The terminals of a 460 V motor lie in an open-topped metal box, and this part closes it against fingers, dust and hose water. Installers remove it on site with hand tools.

Heights are from the box's rim, which is bare metal, 94 mm square with 4.5 mm corner radii. It has four M4 threads on an 85 mm square. Its eight-sided opening is at most 83 mm across.

A soft rubber ring, 2 mm thick, is glued under this part and must end up 1.5 mm thick. It is eight-sided, 93 mm across outside and 84 mm inside, runs inside the screws and pushes back.

On one side a cable gland's hexagon reaches up to 3 mm below the rim and stands out past it. Above the rim there are 24 mm of room. Exposed metal must be earthed through the box. Plan for 20,000 a year.

Four round stops, 1.5 mm high, surround the screw holes. The screws pull them onto the rim, which sets the rubber's 25% squeeze and earths the lid. The underside is therefore masked for painting.

The ring pushes up between screws 85 mm apart, where a flat 2.5 mm plate could bow and let it relax. The middle is therefore raised to 11.5 mm, and its upright walls stiffen the lid. It is eight-sided because a square one, 89 mm across, would cover the screws. The cut corners leave about 3 mm beside the 8 mm screw heads.

A skirt hangs 2.7 mm below the rim and keeps a direct jet off the rubber. It stops just above the gland's hexagon and clears the rim by about 0.4 mm.

It is die cast in A380 with walls of 1.9 to 3.2 mm. The holes are cast in, and the rubber takes up small errors, so nothing needs machining.

CAD program (CadQuery, mm):

```python
"""Lid."""

from math import radians, tan
import cadquery as cq

M4_CLEAR = 4.5
GASKET_GAP = 1.5
BOX_W = 88
BOX_FLAT = 60
BOX_WALL = 2.5
BOX_RIM_W = 94
BOX_CORNER = 4.5
LID_SCREW_PITCH = 85
LID_W, LID_SKIRT, LID_T, LID_H = 99, 2.7, 4, 11.5


def slope(angle):
    return tan(radians(angle))


def pin(d, length, draft):
    """A drafted boss or core pin that hangs from z = 0, d across at its foot."""
    return cq.Solid.makeCone(
        d / 2, d / 2 - length * slope(draft), length, dir=cq.Vector(0, 0, -1)
    )


def rounded_square(width, corner):
    return cq.Sketch().rect(width, width).vertices().fillet(corner)


def octagon(width, flat, corner):
    """A square with its corners cut off, so that its sides keep the length flat."""
    a, b = width / 2, flat / 2
    points = [(a, -b), (a, b), (b, a), (-b, a), (-a, b), (-a, -b), (-b, -a), (b, -a), (a, -b)]
    return cq.Sketch().polygon(points).vertices().fillet(corner)


def at_screws(z, shape):
    return (
        cq.Workplane("XY", origin=(0, 0, z))
        .rarray(LID_SCREW_PITCH, LID_SCREW_PITCH, 2, 2)
        .eachpoint(lambda loc: shape.moved(loc))
    )


lid = (
    cq.Workplane("XY", origin=(0, 0, -LID_SKIRT))
    .placeSketch(rounded_square(LID_W, BOX_CORNER + 2.5))
    .extrude(LID_SKIRT + LID_T, taper=2)
    .faces(">Z")
    .edges()
    .fillet(1)
)

dome = (
    cq.Workplane("XY", origin=(0, 0, LID_T))
    .placeSketch(octagon(BOX_W + 1, BOX_FLAT, 3))
    .extrude(LID_H - LID_T, taper=5)
)
lid = lid.union(dome).faces(">Z").edges().fillet(1.5)

# the foot of the dome
reach = BOX_W / 2 + 1
lid = lid.edges(
    cq.selectors.BoxSelector((-reach, -reach, LID_T - 0.1), (reach, reach, LID_T + 0.1))
).fillet(0.6)

rim_recess = (
    cq.Workplane("XY", origin=(0, 0, -LID_SKIRT))
    .placeSketch(rounded_square(BOX_RIM_W + 1.2, BOX_CORNER + 0.6))
    .extrude(LID_SKIRT + GASKET_GAP, taper=5)
)
cavity = (
    cq.Workplane("XY", origin=(0, 0, GASKET_GAP))
    .placeSketch(octagon(BOX_W - 2 * BOX_WALL, BOX_FLAT - 2.5, 3))
    .extrude(LID_H - BOX_WALL - GASKET_GAP, taper=5)
)
lid = lid.cut(rim_recess).cut(cavity)
lid = lid.faces("|Z").faces(">Z[-2]").edges().fillet(1)

# masked stops set the gasket's squeeze and earth the lid
lid = lid.union(at_screws(GASKET_GAP, pin(8, GASKET_GAP, 8)))
lid = lid.cut(at_screws(LID_T, pin(M4_CLEAR + 0.5, LID_T, 4)))

result = lid
```
